A transfer switch has two decks, one behind the other: mains at the rear, generator in front. Each pole needs a conductor that joins the outgoing contacts of both decks, so that either source can feed the load.

- The two contact pads are upright, 80 × 80 mm, and their outer faces are 100 mm apart. Each has four 13.5 mm holes in a 40 mm square.
- The joints are tightened from front and rear; no tool reaches between the decks.
- The load's own conductor is bolted over the rear joint, with the same holes, and needs a flat face there.
- Current: 1250 A continuous, in air of 55 °C.
- Poles stand 120 mm apart, with at least 14 mm of air between them. A fault of 73 kA peak pushes them sideways with 8.9 kN per metre.
- A plastic screen lies 122 mm above the pads' middles.
- 200 panels a year, four poles each.

The conductor has to reach over the decks and land on two outward faces, so it is an inverted U. I bend it from 80 × 10 mm copper bar, drill it and tin it for the joints. The section gives 1250/800 = 1.6 A/mm² and leaves 40 mm of air between poles.

The legs stand 100 mm apart inside and lie on the outer faces of the contacts, where a spanner reaches every bolt. Each leg has four 13.5 mm holes in a 40 mm square. The rear leg's outside stays flat for the load's conductor.

The inside bend radius is 15 mm, 1.5 times the thickness, which spares the copper's outer fibres. The bends begin 5 mm above the laps, so the joints stay flat. That puts the top 70 mm above the pads' middles, 52 mm under the screen.

Between the laps about 143 mm of bar stands free. A fault pushes on it with 8.9 × 0.143 = 1.3 kN, in the direction of the bar's 80 mm width, where it is stiffest.

CAD program (FreeCAD, mm):

```python
"""Load bridge."""

import FreeCAD as App
import Part
from FreeCAD import Vector

DECK_PITCH = 90
SHELL_H = 100
BAR_W, BAR_T, BAR_R = 80, 10, 15  # 1.56 A a square millimetre
PAD_HOLE, PAD_PITCH = 13.5, 40  # bar end 80, DIN 43673
PAD_Z = SHELL_H + 5 + BAR_W / 2  # middle of the bolted laps
ARCH_Z = 210
BRIDGE_SPAN = DECK_PITCH + 2 * BAR_T


def rounded_block(width, top, r):
    """Block as deep as the bar, with its two upper edges along X rounded."""
    block = Part.makeBox(BAR_W, width, top + BAR_W / 2, Vector(-BAR_W / 2, -width / 2, -BAR_W / 2))
    edges = [e for e in block.Edges
             if abs(e.CenterOfMass.x) < 0.01 and e.CenterOfMass.z > top - 0.01]
    return block.makeFillet(r, edges)


def arch(span):
    """An inverted U; span is between the legs' middles."""
    top = ARCH_Z - PAD_Z
    outer = rounded_block(span + BAR_T, top + BAR_T / 2, BAR_R + BAR_T)
    inner = rounded_block(span - BAR_T, top - BAR_T / 2, BAR_R)
    return outer.cut(inner)


PAD_HOLES = [(i * PAD_PITCH / 2, j * PAD_PITCH / 2) for i in (-1, 1) for j in (-1, 1)]

holes = [Part.makeCylinder(PAD_HOLE / 2, 2 * BRIDGE_SPAN, Vector(x, -BRIDGE_SPAN, z), Vector(0, 1, 0))
         for x, z in PAD_HOLES]

result = arch(BRIDGE_SPAN).cut(holes)
Part.show(result)
```
